- End plate of a removable front frame on a pallet inverter's tilting cradle. It lets the frame come off for transport.
- Behind it is the cradle arm's end plate, 200 mm wide and 170 mm high. This has four tapped M12 holes, 150 mm apart across and 120 mm apart in height.
- In front, the frame's 90 mm square tube meets it centrally.
- Worst load: a fitter stepping on the frame, 1.5 kN acting 245 mm in front of the joint, taken by one side alone.
- The joint turns through 180° with every load, so the force reverses.
- A spanner must reach every screw beside the tube.
- Dry hall. 48 a year.

The plate has to spread a 90 mm tube's load to four screws and stay flat after welding. I cut it by laser from 15 mm S355, 200 x 170 mm to match the arm's plate, with 10 mm corner radii.

The moment is 1.5 kN x 0.245 m = 368 N m. Over 120 mm of height, the two screws on the pulled side take 3.1 kN together, little for M12. Each sits diagonally off a corner of the tube, 15 mm beyond it in height and 30 mm across, so about 34 mm away. Its 1.53 kN bends the plate there with 52 N m. Over a strip 68 mm wide that is only about 20 MPa, little for S355. The thickness serves the weld: a thin plate would draw hollow round the tube and rock on its joint.

The holes are 13.5 mm, which gives the welded frame room to line up at both arms. Across the plate they stand 30 mm outside the tube's sides, so heads and spanner are free. The same plate fits on left and right.

The part in CadQuery (millimetres):

```python
"""Frame flange."""

import cadquery as cq

CLEAR = {4: 4.5, 6: 6.6, 8: 9, 10: 11, 12: 13.5, 16: 17.5, 20: 22, 24: 26}  # ISO 273 clearance holes
FLANGE, FLANGE_HOLES = (200, 170, 15), (150, 120)

corner = 10

length, width, thickness = FLANGE
result = (
    cq.Workplane("XY")
    .box(length, width, thickness, centered=(True, True, False))
    .edges("|Z")
    .fillet(corner)
    .faces(">Z")
    .workplane(origin=(0, 0, thickness))
    .rarray(*FLANGE_HOLES, 2, 2)
    .hole(CLEAR[12])
)
```
